This is the spine in the torso of a 1.1 m tall indoor robot. It stands on the level roof of a welded steel bridge and leans back 7°. Distances run along its middle line from the roof. A tongue of the bridge lies against its rear face up to 153 mm. At 196 mm a camera bracket is screwed to the front by two M5 screws 20 mm apart. At 261 and 441 mm, cover ribs take an M5 screw from each side. At the top, two neck plates with inner faces 40 mm apart are held from each side by M5 screws at 544 and 572 mm; 5 mm dowels at 530 and 586 mm locate them. The neck must stand true to the bridge. Worst load: a 50 N knock to the rear, 891 mm above the roof. One per robot, 150 a year.

The neighbours ask for flat, parallel sides 40 mm apart and a weldable foot. Rectangular steel tube, 40 × 20 × 2.5 mm, gives both with no more than a saw cut. The foot is bevelled by 7° to sit flat on the roof.

The weakest place is at the camera's holes, where the front wall loses 10 mm of its width. The knock gives 50 N × 696 mm = 35 N m there, about 28 MPa, far below the 235 MPa yield of S235.

All M5 threads are tapped straight into the 2.5 mm wall. That is only three turns, so the screws clamp and the dowels locate. The dowels sit 56 mm apart in 4.98 mm seats reamed through both walls. The welding jig holds the mast by these same seats, so that the neck's position doesn't depend on the weld. The tube ends 7 mm above the upper dowel. It is coated together with the frame.

The part in build123d (millimetres):

```python
"""Mast. Rectangular tube. Its tapped holes place camera and ribs, two dowels the neck; the welding jig holds it by their seats.

The origin lies on the tube's middle line, 98.2 mm up from the roof; z runs up the mast, y to the rear.
"""

import math
from build123d import *

RIGHT = (1, 0, 0)
BACK = (0, 1, 0)
LOW = (Align.CENTER, Align.CENTER, Align.MIN)


def pairs(*points):
    """Each point on the left and on the right of the middle plane."""
    return [(side * p[0], *p[1:]) for p in points for side in (-1, 1)]


POST_Y = 138
POST_D = 30
POST_FRONT = POST_Y - POST_D / 2
ROOF_Z = 200
BRIDGE_T = 4
RIBS = (450, 629)
MAST_Z, MAST_LEAN, MAST_W, MAST_D, MAST_WALL, MAST_R, MAST_L = 296, 7, 40, 20, 2.5, 4, 495
CAMERA_BOLT, CHEEK_BOLTS, CHEEK_DOWELS = 98, (446, 474), (432, 488)  # along the mast, from the origin
CAMERA_BOLT_X, DOWEL = 10, (5, 50)


def facing(at, way):
    """A place whose z axis points that way."""
    return Plane(at, z_dir=way).location


def bosses(spots, way, d, length, mode=Mode.ADD):
    with Locations(*[facing(p, way) for p in spots]):
        Cylinder(d / 2, length, align=LOW, mode=mode)


def holes(spots, way, d, depth):
    bosses(spots, way, d, depth, Mode.SUBTRACT)


MAST_UP = Vector(0, math.sin(math.radians(MAST_LEAN)), math.cos(math.radians(MAST_LEAN)))
BRIDGE_KNEE = Vector(0, POST_FRONT - BRIDGE_T / 2, MAST_Z)
MAST = Plane(BRIDGE_KNEE + MAST_UP * 4 - MAST_UP.cross(Vector(RIGHT)) * (BRIDGE_T + MAST_D) / 2, RIGHT, MAST_UP)  # z along the mast, y to the rear


def along_mast(z):
    return (z - MAST.origin.Z) / MAST_UP.Z


MAST_FOOT = along_mast(ROOF_Z + BRIDGE_T)
DOWEL_SEAT = DOWEL[0] - 0.02
RIB_BOLTS = [along_mast(z + 13) for z in RIBS]
MAST_THREADS = [(pairs((CAMERA_BOLT_X, -MAST_D / 2, CAMERA_BOLT)), BACK),
                *[([(side * MAST_W / 2, 0, s) for s in (*RIB_BOLTS, *CHEEK_BOLTS)], (-side, 0, 0)) for side in (-1, 1)]]  # M5: places, way in
MAST_DOWELS = [(-MAST_W / 2, 0, s) for s in CHEEK_DOWELS]

with BuildPart() as p:
    with BuildSketch(Plane.XY.offset(MAST_L)):
        RectangleRounded(MAST_W, MAST_D, MAST_R)
        RectangleRounded(MAST_W - 2 * MAST_WALL, MAST_D - 2 * MAST_WALL, MAST_R - MAST_WALL, mode=Mode.SUBTRACT)
    extrude(amount=MAST_FOOT - MAST_D - MAST_L)
    split(bisect_by=Plane.XY.rotated((MAST_LEAN, 0, 0)).offset(MAST_FOOT * MAST_UP.Z))
    for spots, way in MAST_THREADS:
        holes(spots, way, 5, MAST_WALL)
    holes(MAST_DOWELS, RIGHT, DOWEL_SEAT, MAST_W)

result = p.part
```
